- Job: spaces and guides the lower ends of 64 contact fingers round a conductor, and stops them from closing inward.
- Datum: the ring's axis.
- Fingers: 32 pairs, each 6.0 mm thick. They stand in eight groups of four at 10.4° pitch, with 13.8° between groups. Inner edges rest at radius 59 mm, backs at 68.5 mm. They slide outward by 3.2 mm during fitting.
- Posts: eight, at radius 63.5 mm, one in the middle of each 13.8° gap, with 3.1 mm spigots to be riveted.
- Contact arm: 109 mm diameter, passes through the middle without touching.
- Springs: two closed coil springs are stretched over this ring at assembly; nothing may stand beyond radius 72 mm.
- Load: up to 10 N inward from each finger.
- It encircles 3150 A at 50 Hz and must not heat from it.
- 12,000 a year.

The ring surrounds an alternating current, so it is non-magnetic 304 sheet, 1.5 mm thick. One stroke of a compound die pierces and blanks it, which keeps holes and slots in line.

The slots are open outward. Closing them would need metal beyond the fingers' backs and their 3.2 mm of travel, and the springs could not pass. The outside is 139 mm, 1 mm a side beyond the backs at rest.

Each slot is 6.4 mm wide, 0.4 mm more than a bare pair, with its root at radius 59 mm. The 112 mm bore clears the arm by 1.5 mm and leaves a band 3 mm wide inside the roots. Sixty-four fingers at 10 N put 64·10/(2π) = 102 N of hoop force into its 4.5 mm², or 23 MPa.

Rivet holes are 3.3 mm for the 3.1 mm spigots. The comb's tips are rounded to 0.8 mm, since springs are rolled over them.

The part in FreeCAD (millimetres):

```python
"""Lower ring. A flat comb, its slots open outward."""

import math

import FreeCAD as App
import Part
from FreeCAD import Vector

FINGER_T = 3
POSTS, PAIRS_A_GROUP, PAIR_PITCH = 8, 4, 10.4
SHEET = 1.5
LOWER_BORE = 112
SLOT_W, SLOT_ROUND = 2 * FINGER_T + 0.4, 0.2
SLOT_END_R = 76.8
LOWER_D = 139
TIP_ROUND = 0.8
LOWER_ROOT_R = 59
POST_R = 63.5
RIVET_HOLE = 3.3
POST_ANGLES = [360 / POSTS * k for k in range(POSTS)]
PAIR_ANGLES = [a + 180 / POSTS + (k - (PAIRS_A_GROUP - 1) / 2) * PAIR_PITCH
               for a in POST_ANGLES for k in range(PAIRS_A_GROUP)]

ORIGIN, Z = Vector(0, 0, 0), Vector(0, 0, 1)


def ring_piercings(bore, root_r):
    """The bore, a slot for each pair of fingers and a hole for each post."""
    slot = Part.makeBox(SLOT_END_R - root_r, SLOT_W, SHEET, Vector(root_r, -SLOT_W / 2, 0))
    slot = slot.makeFillet(SLOT_ROUND, [e for e in slot.Edges if e.BoundBox.ZLength > SHEET / 2])
    hole = Part.makeCylinder(RIVET_HOLE / 2, SHEET, Vector(POST_R, 0, 0))
    return ([Part.makeCylinder(bore / 2, SHEET)]
            + [slot.rotated(ORIGIN, Z, a) for a in PAIR_ANGLES]
            + [hole.rotated(ORIGIN, Z, a) for a in POST_ANGLES])


# the disc is turned so that its seam falls in a slot
disc = Part.makeCylinder(LOWER_D / 2, SHEET).rotated(ORIGIN, Z, PAIR_ANGLES[0])
comb = disc.cut(ring_piercings(LOWER_BORE, LOWER_ROOT_R))

# the upright edges where the slots open through the rim
tips = [e for e in comb.Edges
        if abs(e.CenterOfMass.z - SHEET / 2) < 0.01
        and math.hypot(e.CenterOfMass.x, e.CenterOfMass.y) > LOWER_D / 2 - 0.01]
ring = comb.makeFillet(TIP_ROUND, tips)

result = ring
Part.show(result)
```
